Under a robot's upper arm a cast cover closes the opening through which its motors are fitted, and the joint needs a seal against dust and splashing oil (IP54). Measured from the middle of the cover's flat joint face, which is 142 x 100 mm with 8 mm corners, the arm's opening reaches from 64.5 mm in front to 58 mm behind and 42 mm to each side, and six M3 screws stand 46 mm to each side, at 58 mm in front, in the middle and 58 mm behind. Both faces are milled, the cover comes off for service, and 300 seals are needed a year.

Both faces are milled flat, so a thin sheet gasket is enough. I take 1 mm NBR, which stands up to oil. The screws squeeze it to about 0.85 mm, or 15%.

The outline stays 0.3 mm inside the cover's edge all round, so no rubber sticks out before the screws are tightened. Rubber keeps its volume, so at 15% squeeze the band spreads at each edge by about 0.5 mm in front, 0.7 mm along the sides and 1.1 mm behind. A lip of 0.2 to 0.8 mm then shows round the cover, which does the seal no harm. The window follows the arm's opening, which keeps the band as wide as the joint allows: 7.7 mm along the sides, 6.2 mm in front and 12.7 mm behind.

The screws pass through the band in 3.4 mm holes. These leave 2.3 mm of rubber toward the window and 2 mm toward the outside, and they also hold the gasket in place while the cover is offered up from below. It is laser-cut in one piece, without a tool and without joints at the corners.

CAD program (FreeCAD, mm):

```python
"""Belly gasket."""

import FreeCAD as App
import Part
from FreeCAD import Vector


def both(points):
    """The points, and their mirror images across the middle plane."""
    return [(x, side * y) for x, y in points for side in (1, -1)]


def grown(outline, by):
    """The same outline, larger all round by so much."""
    x0, x1, half, r = outline
    return x0 - by, x1 + by, half + by, r + by


def oblong(x0, x1, half, r, thickness):
    """A plate from x0 to x1, half as wide to each side, with rounded corners."""
    plate = Part.makeBox(x1 - x0, 2 * half, thickness, Vector(x0, -half, 0))
    upright = [e for e in plate.Edges if e.BoundBox.ZLength > thickness / 2]
    return plate.makeFillet(r, upright)


CLEAR = {3: 3.4, 4: 4.5, 5: 5.5, 6: 6.6, 8: 9}
GASKET = 1

BELLY_COVER, BELLY_SCREWS = (-71, 71, 50, 8), both([(x, 46) for x in (-58, 0, 58)])
thickness = GASKET
d = CLEAR[3]

piece = oblong(*grown(BELLY_COVER, -0.3), thickness)
cutout = oblong(-64.5, 58, 42, 6, thickness)
holes = [Part.makeCylinder(d / 2, thickness, Vector(x, y, 0)) for x, y in BELLY_SCREWS]

result = piece.cut([cutout] + holes)
Part.show(result)
```
